Copper coils are wound directly on the teeth of a motor's stator. At each end of the steel stack an insulating part must carry the wire round the tooth. One design serves both ends: 6,000 a year. Heights are from the stack's end face; one tooth points to 0 degrees.
- Stack: twelve teeth 6.4 mm wide, slots from 24 to 34.5 mm out, 2.8 mm mouths, 45 mm bore. Three 2 mm holes at radius 36 mm, at 90, 210 and 330 degrees.
- Slot liners stand out 2.5 mm.
- End turns lie between 24.7 and 34 mm out and reach 8.5 mm high.
- A 44 mm rotor passes through at assembly.
- The frame's bore is 76 mm round one of the two.
- A wiring ring rests at 10 mm, with three lugs 3.8 mm wide and 2 mm long at 15, 135 and 255 degrees.
- Windings run hot and are impregnated with resin.

Twelve identical wire guides on one plate call for injection moulding, and glass-filled, flame-retardant PBT stands the heat. The plate is 2.5 mm thick, level with the liners' ends, and repeats the slots' outline so that the needle has the same path.

On each tooth a crown 4.2 mm wide and 1 mm high lifts the wire, which then bends over plastic and not over the steel's edge. A post 8 mm wide on the inner side keeps turns out of the rotor's way. A 1.6 mm rim holds them in on the outer side. Both rise to 10 mm, 1.5 mm above the end turns, where the rim carries the wiring ring. Its notches are 4 mm wide and 2.5 mm deep, so the lugs never bottom.

At 74.6 mm outside and 45.4 mm in the bore, it clears frame and rotor. Three 1.7 mm pegs locate it until winding and resin hold it. All walls draw from the plate's face.

CAD program (FreeCAD, mm):

```python
"""End insulator."""

import math
import FreeCAD as App
import Part
from FreeCAD import Vector

DRAFT_OUT, DRAFT_IN, DRAFT_BOSS = 0.75, 1.6, 3
SLOTS, TOOTH_W, TIP_BACK, YOKE_FACE, MOUTH_W, SLOT_R, YOKE_R = 12, 6.4, 24, 34.5, 2.8, 0.5, 12
SLOT_PITCH = 360 / SLOTS
PEG_R = 36
PEG_D = 1.7
PEG_L = 3
INSULATOR_D, INSULATOR_BORE, INSULATOR_T, INSULATOR_RIM = 74.6, 45.4, 2.5, 1.6
CROWN_W, CROWN_H, POST_W, POST_T = 4.2, 1, 8, 1.1
COIL_END = 5
INSULATOR_H = INSULATOR_T + CROWN_H + COIL_END + 1.5
RIM_NOTCH_W = 4
RIM_NOTCH_DEPTH = 2.5


def polar(radius, angle):
    return radius * math.cos(math.radians(angle)), radius * math.sin(math.radians(angle))


def lean(height, angle):
    return height * math.tan(math.radians(angle))


def around(shape, count, start=0):
    """Copies of a shape, evenly spaced about z."""
    return [shape.rotated(Vector(0, 0, 0), Vector(0, 0, 1), start + i * 360 / count) for i in range(count)]


def tapered_block(radius, z, length, width, height, taper):
    """Block centred on +x at a radius, standing on z, whose sides lean inwards by the taper."""
    x0, x1, y = radius - length / 2, radius + length / 2, width / 2
    inset = lean(height, taper)
    # a wedge narrows along y, so it is stood up along z
    wedge = Part.makeWedge(x0, z, -y, -y + inset, x0 + inset,
                           x1, z + height, y, y - inset, x1 - inset)
    return wedge.rotated(Vector(0, 0, 0), Vector(1, 0, 0), 90)


def beside_tooth(along, across):
    """A point of the slot that lies on +x, from its place along and across the tooth on its -y side."""
    cos, sin = polar(1, SLOT_PITCH / 2)
    return along * cos + across * sin, across * cos - along * sin


def mid_slot(along):
    return along / math.cos(math.radians(SLOT_PITCH / 2)), 0


def slot_corners():
    """Corners of the slot that lies on +x, between two parallel-sided teeth, anticlockwise from its mouth."""
    (x0, y0), (x1, y1) = [beside_tooth(along, TOOTH_W / 2) for along in (TIP_BACK, YOKE_FACE)]
    return [mid_slot(TIP_BACK), (x0, y0), (x1, y1), mid_slot(YOKE_FACE), (x1, -y1), (x0, -y0)]


def upright_edges(shape, height):
    return [e for e in shape.Edges if abs(e.CenterOfMass.z - height / 2) < 1e-4]


def slot_solid(height):
    points = [Vector(x, y, 0) for x, y in slot_corners()]
    slot = Part.Face(Part.makePolygon(points + points[:1])).extrude(Vector(0, 0, height))
    slot = slot.makeFillet(SLOT_R, [e for e in upright_edges(slot, height) if abs(e.CenterOfMass.y) > 1])
    slot = slot.makeFillet(YOKE_R, [e for e in upright_edges(slot, height) if e.CenterOfMass.x > YOKE_FACE])
    mouth = Part.makeBox(6, MOUTH_W, height, Vector(TIP_BACK - 3, -MOUTH_W / 2, 0))
    return slot.fuse(mouth)


slot, rim = slot_solid(INSULATOR_T), INSULATOR_D / 2
wall = INSULATOR_H - INSULATOR_T
top = Vector(0, 0, INSULATOR_T)

insulator = Part.makeCylinder(rim, INSULATOR_T)
insulator = insulator.cut(Part.makeCylinder(INSULATOR_BORE / 2, INSULATOR_T))
insulator = insulator.cut(around(slot, SLOTS, SLOT_PITCH / 2))

rim_wall = Part.makeCone(rim, rim - lean(wall, 1), wall, top)
rim_wall = rim_wall.cut(Part.makeCone(rim - INSULATOR_RIM, rim - INSULATOR_RIM + lean(wall, 1), wall, top))

# notches for the connection ring's lugs
notch = tapered_block(rim, INSULATOR_H - RIM_NOTCH_DEPTH, 3 * INSULATOR_RIM, RIM_NOTCH_W, RIM_NOTCH_DEPTH, -DRAFT_IN)
rim_wall = rim_wall.cut(around(notch, 3, SLOT_PITCH / 2))

# posts keep the turns out of the bore
post = tapered_block(TIP_BACK - POST_T / 2 - 0.05, INSULATOR_T, POST_T, POST_W, wall, DRAFT_OUT)

# crowns, over which the wire bends
crown = tapered_block((TIP_BACK + YOKE_FACE) / 2, INSULATOR_T, YOKE_FACE - TIP_BACK + 0.8, CROWN_W, CROWN_H, DRAFT_BOSS)

peg = Part.makeCylinder(PEG_D / 2, PEG_L, Vector(PEG_R, 0, -PEG_L))
peg = peg.makeChamfer(0.3, [e for e in peg.Edges if e.CenterOfMass.z < -PEG_L + 0.01])

insulator = insulator.multiFuse([rim_wall] + around(post, SLOTS) + around(crown, SLOTS) + around(peg, 3, 90))

result = insulator.removeSplitter()
Part.show(result)
```
